A toy tank has an idle gear and a free track roller on its far side, opposite the driving gear. This piece carries both. Distances are from the vehicle's middle, outward.

- 21.0 mm: back of the motor, not to be touched.
- Up to 23.9 mm: the motor's cover, with a 4.9 mm hole free to use.
- 24.1 to 31.9 mm: chassis rail with a 4.9 mm hole, recessed 6.2 × 0.8 mm at both faces.
- 32.25 to 40.55 mm: the roller's hub, 4.9 mm bore, which turns on the axle.
- 41.6 mm: inner face of the gear's hub, reached through a 4.2 mm sink. The gear's cross hole grips from 43.4 to 45.8 mm; it takes a standard cross, 4.7 mm over the tips with 1.8 mm arms.
- The gear is pushed on by a child and must stop in the right place; the axle must not wander endways.
- Load: about 1.3 N on the roller, half the vehicle's weight.
- 100,000 a year.

A cross shaft suits every neighbour here: it drives in the gear's hole and its tips spin in the round ones. I mould it in acetal, which slides dry on plastic.

It runs from 21.3 to 47.1 mm. In the rail alone it would have 6.2 mm of bearing, and the 0.2 mm of play would let it tilt 1.8 degrees. With its inner end in the motor's cover the supports span 9.4 mm, and the tilt falls to 1.2 degrees.

A collar 6 mm across and 0.8 mm thick sits in the rail's recess, shut in by the motor's cover. It has 0.2 mm of end play and needs no separate clip.

For the gear there is a round stop, 4 mm across, ending at 41.6 mm. It fits the hub's sink, and it is thinner than the cross's tips, so rail and roller still pass over it. Chamfered ends help a child find the holes.

The part in CadQuery (millimetres):

```python
"""Stub axle. Its inner end runs in the motor's cover, as a second bearing."""

import cadquery as cq

UNIT = 8
GAP = 0.1  # each piece stands this far inside its place on the grid
RECESS = 0.8
AXLE_D = 4.7
AXLE_ARM = 1.8
AXLE_CORNER = 0.4
COLLAR_D = 6
LEAD_IN = 0.3
STUB_AXLE_L = 3.25 * UNIT
GEAR_STOP_D = 4
STOP_L = 0.8
HUB = 6
TRACK_X = 44.6
MOTOR_END = 3 * UNIT - GAP
CAN_L = 25
CAN_BOSS_H = 1.6
CAN_FRONT = 5.5
RUN_PLAY = 0.2
STUB_END = CAN_FRONT - CAN_L - CAN_BOSS_H - RUN_PLAY

length = STUB_AXLE_L - 2 * GAP
start = -STUB_END

cross = (
    cq.Workplane("YZ", origin=(start, 0, 0))
    .rect(AXLE_D + 1, AXLE_ARM)
    .extrude(length)
    .union(
        cq.Workplane("YZ", origin=(start, 0, 0))
        .rect(AXLE_ARM, AXLE_D + 1)
        .extrude(length)
    )
    .edges("|X")
    .edges(
        cq.selectors.BoxSelector(
            (start, -AXLE_ARM, -AXLE_ARM), (start + length, AXLE_ARM, AXLE_ARM)
        )
    )
    .fillet(AXLE_CORNER)
)

shank = (
    cq.Workplane("YZ", origin=(start, 0, 0))
    .circle(AXLE_D / 2)
    .extrude(length)
    .faces("<X or >X")
    .chamfer(LEAD_IN + GAP)
    .intersect(cross)
)

collar = (
    cq.Workplane("YZ", origin=(MOTOR_END + GAP, 0, 0))
    .circle(COLLAR_D / 2)
    .extrude(RECESS)
)

gear_stop = (
    cq.Workplane("YZ", origin=(TRACK_X - HUB / 2, 0, 0))
    .circle(GEAR_STOP_D / 2)
    .extrude(-STOP_L)
)

result = shank.union(collar).union(gear_stop)
```
